Lying across the three upturned legs of an E-shaped stack of 0.5 mm sheets, this yoke closes the magnetic circuit of a 100 VA transformer. The E is 43 mm deep, with a 28 mm centre leg at a nominal 1.45 T and 50 Hz, two 14 mm outer legs, and windows 14 mm wide and 42 mm high; each outer side has half a groove at the joint, of 5 mm radius centred on the joint plane and 0.4 mm deep. Plastic walls leave 44 mm for the yoke's depth, an earth tab needs a flat patch 8 mm high and 14 mm deep on one end, centred 8 mm above the joint, a 79 x 40 mm label goes on top, the air is at 40 °C, and the yearly need is 20,000.

Half of the centre leg's flux turns each way, so the yoke needs half of its 28 mm width. At 14 mm high it stays at 1.45 T; at 12 mm it would reach 1.45 x 14 / 12 = 1.69 T.

That height also saves steel. Two E sheets stamped face to face have windows that join into two strips of 14 x 84 mm, which are exactly two yoke sheets, one for each E. The stack is about 83 sheets of 0.5 mm M400-50A, stamped and interlocked in the die, 43 mm deep to match the legs.

Each end carries the other half of the weld groove, 0.4 mm deep and 2 mm high. The joint is welded there only: the two seams enclose all three legs, whose fluxes cancel, so they form no shorted turn. The earth tab's patch begins 2 mm above the groove. Two 4.6 mm holes run through the stack, 70 mm apart at mid-height.

CAD program (FreeCAD, mm):

```python
"""I stack."""

import FreeCAD as App
import Part
from FreeCAD import Vector

CORE_W = 84
STACK = 43
LEG = CORE_W / 6
CORE_HOLE = 4.6
SEAM_R = 5
SEAM_DEPTH = 0.4

stack = Part.makeBox(CORE_W, STACK, LEG, Vector(-CORE_W / 2, -STACK / 2, 0))

cuts = []
for side in (-1, 1):
    hole_x = side * (CORE_W - LEG) / 2
    cuts.append(Part.makeCylinder(CORE_HOLE / 2, STACK,
                                  Vector(hole_x, -STACK / 2, LEG / 2), Vector(0, 1, 0)))
    # weld grooves
    seam_x = side * (CORE_W / 2 + SEAM_R - SEAM_DEPTH)
    cuts.append(Part.makeCylinder(SEAM_R, STACK,
                                  Vector(seam_x, -STACK / 2, 0), Vector(0, 1, 0)))

result = stack.cut(cuts)
Part.show(result)
```
